- Closes a small cast electronics box on a robot, and comes off for service.
- The box's rim, measured from its middle: 60 × 140 mm outside with 6 mm corner radii; M4 threads at ±24 and ±64 mm.
- Between rim and lid lies a foam gasket, 3 mm thick when free and 2 mm when tightened. It pushes back with about 0.2 N per mm along each long side.
- The gasket must stay squeezed between the screws, which are 128 mm apart.
- Fixings: M4 × 10 button-head screws.
- Welding spatter, dust and splashes, IP54.
- Quantity: 1,000 a year.

With screws only at the corners, the lid's stiffness decides whether the long sides stay sealed. I treat half the lid as a beam 30 mm wide and 128 mm long under 0.2 N/mm. In 2 mm aluminium it bows 0.5 mm, half of the gasket's 1 mm squeeze. A 1 mm sheet is eight times as flexible and would let the seal open at mid length.

So it is a flat 2 mm plate of 5052-H32, cut by laser to the rim's outline, with four 4.5 mm holes. It needs no folded edge and no tool. The 10 mm screws pass through 2 mm of lid and 2 mm of gasket and keep 6 mm of thread. The 2 mm of aluminium stops the spatter, which can burn specks in the powder coating; the bare metal under them doesn't rust.

The model, in CadQuery:

```python
"""Resolver box lid."""

import cadquery as cq

CLEARANCE = {2.5: 2.9, 3: 3.4, 4: 4.5, 5: 5.5, 6: 6.6, 8: 9, 12: 14}


def corners(u, v):
    return [(u, v), (-u, v), (-u, -v), (u, -v)]


RDC_SIZE = (60, 140, 38)
RDC_LID = 2
RDC_POST_AT = corners(24, 64)

result = (
    cq.Workplane("XY")
    .box(*RDC_SIZE[:2], RDC_LID, centered=(True, True, False))
    .edges("|Z")
    .fillet(6)
    .faces(">Z")
    .workplane(origin=(0, 0, RDC_LID))
    .pushPoints(RDC_POST_AT)
    .hole(CLEARANCE[4])
)
```
